One a year is needed of this lower half of a table-top sprayer turret's housing, which keeps a circuit board dry with 0.1 bar of water on its walls. In mm from the middle of its underside (right, back, up), a lid closes at height 75 with a 6×4 foam seal along a 204×154 rectangle and swings on 3×30 pins at (±66, 88, 75) through three 4 mm lugs at 8.6 pitch; latch levers, 15.1 inside, turn on 2×18 pins at (±75.5, −84.9, 71.7), pull up to 275 N each and rest at −79; a 3 mm padlock passes at (−38, −86.5). A 186×136 plate lies at height 14 on 3.5×13 screws at (±81, 0), M16 glands enter the back at −50, −15 and 20 and an M12 socket at 55, all 45 up, and the open lid hangs 0.4 kg at 185 behind the middle.

A single box can't pay for a mould, so it is printed upright in PETG. Rim, lugs and padlock tab need supports; sideways holes are drilled.

The walls are 3.5 mm thick. Even without help from the rim, 0.1 bar brings 3 × 0.01 × (71 / 3.5)² = 12 MPa at the floor, which printed PETG bears. A tongue 2 mm wide and 1.5 mm high runs round the rim and presses into the seal.

Each hinge has four 4 mm lugs, which leave 0.3 mm beside the lid's. A rib under the outer lug runs down to the table. It moves the tipping edge from 70 to 92 mm behind the middle, against the weight of the open lid. Small ribs in front stop the shut latch levers.

Two bosses and four corner posts carry the plate. The screw pilots are 11.5 mm deep and leave 2.5 mm of floor, so they don't leak.

CAD program (build123d, mm):

```python
"""Box base."""

import math
from build123d import *

BOX_L = 200
BOX_W = 150
SEAM = 75
WALL = 3.5
FLOOR = 4
BASE_DRAFT = 2
CORNER_R, EDGE_R, INNER_R = 4, 2.5, 2
RIM, RIM_R, RIM_COVE = 7, 7, 2
RIM_BOTTOM, RIM_TOP = 69, 81.5
RIM_X, RIM_Y = BOX_L / 2 + RIM, BOX_W / 2 + RIM
ROOT_Y = RIM_Y - 1  # tabs and lugs start inside the rim
GUARD_GAP, GUARD_T, GUARD_L = 2.5, 2.5, 144  # the flanges that shield the seam at both ends
SEAL_OUT, SEAL_R = 2, 4  # middle of tongue, gasket and groove, outside the wall
TONGUE_W, TONGUE_H = 2, 1.5
PADLOCK_X, PADLOCK_Y, PADLOCK_D = -38, -86.5, 4
EYE_R, EYE_T = 5, 3  # the base's padlock tab
HINGE_X, HINGE_Y, HINGE_R = 66, RIM_Y + 6, 4
HINGE_PIN_D, HINGE_PIN_L, HINGE_PLAY = 3, 30, 0.3
HINGE_LUG = 4
BASE_LUGS, LID_LUGS = ([k * (HINGE_LUG + HINGE_PLAY) for k in places] for places in ((-3, -1, 1, 3), (-2, 0, 2)))
HINGE_RIB_X = HINGE_X + max(BASE_LUGS)  # a rib carries the outer lug of each hinge
LID_REST_H = 3
LATCH_X = 75.5
PIVOT = (84.9, 71.7)
LUG_W, LUG_FRONT, LUG_BOTTOM, LUG_R = 14.6, 89.2, 67.25, 3.3
REST_AT, REST_T, REST_FRONT, REST_BOTTOM = 9, 3, 79, 56  # ribs that the shut lever lies on
LATCH_PIN_D = 2
LATCH_PIN_L = 18
GRID_Z = 14
GRID_SCREW_X = 81
BOSS_D, BOSS_PILOT, BOSS_DEEP = 9, 2.8, 11.5
POST_D, POST_X, POST_Y = 6, 87, 62
ENTRY_Z = 45
PUMP_GLAND_X, PAN_GLAND_X, TILT_GLAND_X, INLET_X = -50, -15, 20, 55
GLAND_HOLE = 16.27
INLET_HOLE = 12.2
ENTRY_Y = BOX_W / 2 - (SEAM - ENTRY_Z) * math.tan(math.radians(BASE_DRAFT))
*GLANDS, INLET = [Pos(x, ENTRY_Y, ENTRY_Z) * Rot(-90 - BASE_DRAFT, 0, 0) for x in (PUMP_GLAND_X, PAN_GLAND_X, TILT_GLAND_X, INLET_X)]
LATCHES, HINGES = (-LATCH_X, LATCH_X), (-HINGE_X, HINGE_X)
FRONT = Plane(origin=(0, 0, 0), x_dir=(0, -1, 0), z_dir=(-1, 0, 0))  # side views of the latch


def tan(degrees):
    return math.tan(math.radians(degrees))


def polar(radius, degrees):
    return radius * math.cos(math.radians(degrees)), radius * math.sin(math.radians(degrees))


def level(z):
    return Plane.XY.offset(z)


def hanging(z):
    """A sketch plane at height z that faces down."""
    return Plane(origin=(0, 0, z), x_dir=(1, 0, 0), z_dir=(0, 0, -1))


def disc(diameter, z0, z1, at=(0, 0)):
    """An upright cylinder from z0 to z1."""
    return Solid.make_cylinder(diameter / 2, z1 - z0, Plane(origin=(*at, z0)))


def tub(plane, length, width, depth, draft, corner, edge):
    """A tapered block with round corners, and a round edge at its far face."""
    with BuildPart() as block:
        with BuildSketch(plane):
            Rectangle(length, width)
        extrude(amount=depth, taper=draft)
        fillet([e for e in block.edges() if e.bounding_box().size.Z > depth / 2], corner)
        fillet(block.faces().sort_by(Axis(plane.origin, plane.z_dir))[-1].edges(), edge)
    return block.part


def seal_line(width):
    """A band along the seal between base and lid."""
    with BuildSketch() as band:
        for side, mode in ((1, Mode.ADD), (-1, Mode.SUBTRACT)):
            RectangleRounded(BOX_L + 2 * SEAL_OUT + side * width, BOX_W + 2 * SEAL_OUT + side * width, SEAL_R + side * width / 2, mode=mode)
    return band.sketch


def eye_outline():
    """The base's padlock tab, from above."""
    with BuildSketch() as eye:
        with Locations((PADLOCK_X, PADLOCK_Y)):
            Circle(EYE_R)
        root = -ROOT_Y
        across, out = polar(EYE_R, -45)
        Polygon((PADLOCK_X - across, PADLOCK_Y + out), (PADLOCK_X + across, PADLOCK_Y + out), (PADLOCK_X + across + root - PADLOCK_Y - out, root), (PADLOCK_X - across - root + PADLOCK_Y + out, root), align=None)
    return eye.sketch


under_rim = 2 * (SEAM - RIM_BOTTOM) * tan(BASE_DRAFT)
back = 2 * HINGE_Y - RIM_Y
with BuildPart() as base:
    # walls and floor, rim and end guards
    add(tub(hanging(RIM_BOTTOM), BOX_L - under_rim, BOX_W - under_rim, RIM_BOTTOM, BASE_DRAFT, CORNER_R, EDGE_R))
    with BuildSketch(level(RIM_BOTTOM)):
        RectangleRounded(2 * RIM_X, 2 * RIM_Y, RIM_R)
    extrude(amount=SEAM - RIM_BOTTOM)
    fillet(base.faces().filter_by(Plane.XY).sort_by(Axis.Z)[1].inner_wires()[0].edges(), RIM_COVE)
    with BuildSketch(level(RIM_BOTTOM)):
        Rectangle(2 * (RIM_X + GUARD_GAP + GUARD_T), GUARD_L)
    extrude(amount=RIM_TOP - RIM_BOTTOM)
    with BuildSketch(level(SEAM)):
        Rectangle(2 * (RIM_X + GUARD_GAP), GUARD_L)
    extrude(amount=RIM_TOP - SEAM, mode=Mode.SUBTRACT)
    # latch lugs, and the ribs that the levers lie on
    with BuildSketch(*[FRONT.offset(x) for x in LATCHES]) as nose:
        Polygon((ROOT_Y, LUG_BOTTOM), (LUG_FRONT, LUG_BOTTOM), (LUG_FRONT, SEAM), (ROOT_Y, SEAM), align=None)
        fillet(nose.vertices().group_by(Axis.Y)[-1].sort_by(Axis.X)[-1], LUG_R)
    extrude(amount=LUG_W / 2, both=True)
    with BuildSketch(*[FRONT.offset(x + side * REST_AT) for x in LATCHES for side in (-1, 1)]):
        Polygon((BOX_W / 2 - WALL, REST_BOTTOM), (REST_FRONT, REST_BOTTOM), (REST_FRONT, RIM_BOTTOM), (BOX_W / 2 - WALL, RIM_BOTTOM), align=None)
    extrude(amount=REST_T / 2, both=True)
    with Locations(*[Location((x, -PIVOT[0], PIVOT[1]), (0, 90, 0)) for x in LATCHES]):
        Cylinder(LATCH_PIN_D / 2, LATCH_PIN_L, mode=Mode.SUBTRACT)
    # hinge lugs and their ribs
    with BuildSketch(*[Plane.YZ.offset(x + at) for x in HINGES for at in BASE_LUGS]):
        Polygon((ROOT_Y, RIM_BOTTOM), (back, RIM_BOTTOM), (back, RIM_BOTTOM + LID_REST_H), (HINGE_Y + HINGE_R, SEAM), (ROOT_Y, SEAM), align=None)
        with Locations((HINGE_Y, SEAM)):
            Circle(HINGE_R)
    extrude(amount=HINGE_LUG / 2, both=True)
    with BuildSketch():
        with Locations((0, HINGE_Y + HINGE_R)), GridLocations(2 * HINGE_RIB_X, 0, 2, 1):
            Rectangle(HINGE_LUG, HINGE_Y + HINGE_R - BOX_W / 2 + 2 * WALL, align=(Align.CENTER, Align.MAX))
    extrude(amount=RIM_BOTTOM)
    with Locations(*[Location((x, HINGE_Y, SEAM), (0, 90, 0)) for x in HINGES]):
        Cylinder(HINGE_PIN_D / 2, HINGE_PIN_L + 2, mode=Mode.SUBTRACT)
    # padlock tab
    extrude(level(SEAM - EYE_T) * eye_outline(), amount=EYE_T)
    add(disc(PADLOCK_D, SEAM - EYE_T, SEAM, (PADLOCK_X, PADLOCK_Y)), mode=Mode.SUBTRACT)
    # room and tongue
    add(tub(hanging(SEAM), BOX_L - 2 * WALL, BOX_W - 2 * WALL, SEAM - FLOOR, BASE_DRAFT, INNER_R, INNER_R - 0.3), mode=Mode.SUBTRACT)
    extrude(level(SEAM) * seal_line(TONGUE_W), amount=TONGUE_H)
    # bosses and posts under the grid plate
    with BuildSketch(level(FLOOR)):
        with GridLocations(2 * GRID_SCREW_X, 0, 2, 1):
            Circle(BOSS_D / 2)
        with GridLocations(2 * POST_X, 2 * POST_Y, 2, 2):
            Circle(POST_D / 2)
    extrude(amount=GRID_Z - FLOOR)
    with BuildSketch(hanging(GRID_Z)):
        with GridLocations(2 * GRID_SCREW_X, 0, 2, 1):
            Circle(BOSS_PILOT / 2)
    extrude(amount=BOSS_DEEP, mode=Mode.SUBTRACT)
    # cable entries
    with Locations(*GLANDS):
        Cylinder(GLAND_HOLE / 2, 3 * WALL, mode=Mode.SUBTRACT)
    with Locations(INLET):
        Cylinder(INLET_HOLE / 2, 3 * WALL, mode=Mode.SUBTRACT)

result = base.part
```
